- Carries a 2 kg servo motor in a robot arm, and lets a fitter set the belt's tension.
- Datum: the motor's shaft, on its flange face; x points to the driven pulley.
- Motor: 60 mm square, with a 50 mm pilot and four holes for M5 on a 70 mm circle at 45°. Its screws come from the motor's side.
- The motor hangs between two pads level with its flange face. They have tapped M4 holes at x = 0 and 24, y = ±39.
- Between these, at x = 12, y = ±39, each pad has a 3.3 mm hole for an eccentric key, whose head needs a 6 mm gap.
- The motor must shift by at least 1 mm each way along x.
- A pulley 52 mm across starts 6 mm in front of the flange face.
- Belt force 190 N at peak, plus tension. 4,000 a year.

The plate has to hold threads and still fit under a pulley 6 mm away. Steel, 5 mm thick, gives the M5 screws six turns of thread and leaves the pulley 1 mm. Aluminium of that thickness would have weaker threads.

The body is 62 mm wide. Two ears widen it to 91 mm over the pads only. Four slots, 4.5 mm wide, let the motor move 2 mm each way. A 50.3 mm hole takes the pilot.

A 6 mm notch runs in from the edge of each ear, past the key's hole. The fitter turns the key against the notch's side, and its torque sets the tension. Then four M4 clamp the plate. At about 5 kN each and a friction of 0.15 they hold 3 kN, far above the belt's pull.

The outline, slots and notches are laser cut. The M5 holes are drilled and tapped in a jig, and the plate is zinc plated.

The part in CadQuery (millimetres):

```python
"""Motor plate 60."""

import cadquery as cq

CLEARANCE = {3: 3.4, 4: 4.5, 5: 5.5, 6: 6.6}
FRAME, PILOT, PCD, SCREW = 60, 50, 70, 5
PLATE, EARS, SLOTS, NOTCH = 5, 39, (0, 24), 12
SLOT_TRAVEL = 2
TENSION_NOTCH, TENSION_HOLE = 6, (3.3, 4)

half, ear = FRAME / 2 + 1, EARS + 6.5
back, front = min(*SLOTS, NOTCH) - 9, max(half, max(SLOTS) + 9)
side = [(-half, half), (back, half), (back, ear), (front, ear)]
slot_spots = [(along, side_y * EARS) for side_y in (-1, 1) for along in SLOTS]

plate = (
    cq.Workplane("XY")
    .polyline(side + [(x, -y) for x, y in side[::-1]])
    .close()
    .extrude(PLATE)
)
plate = plate.edges("|Z and <X").fillet(4)
plate = plate.edges("|Z and (>Y or <Y)").fillet(3)
plate = (
    plate.edges("|Z")
    .filter(lambda e: abs(e.Center().x - back) < 0.01 and abs(abs(e.Center().y) - half) < 0.01)
    .fillet(2)
)

pilot = cq.Workplane("XY").circle(PILOT / 2 + 0.15).extrude(PLATE)
slots = (
    cq.Workplane("XY")
    .pushPoints(slot_spots)
    .slot2D(2 * SLOT_TRAVEL + CLEARANCE[4], CLEARANCE[4])
    .extrude(PLATE)
)
notches = (
    cq.Workplane("XY")
    .pushPoints([(NOTCH, -ear), (NOTCH, ear)])
    .rect(TENSION_NOTCH, 2 * (ear - EARS) + TENSION_NOTCH + TENSION_HOLE[0])
    .extrude(PLATE)
    .edges("|Z")
    .fillet(2)
)
screws = (
    cq.Workplane("XY")
    .polarArray(PCD / 2, 45, 360, 4)
    .circle(SCREW / 2)
    .extrude(PLATE)
)

result = plate.cut(pilot).cut(slots).cut(notches).cut(screws)
```
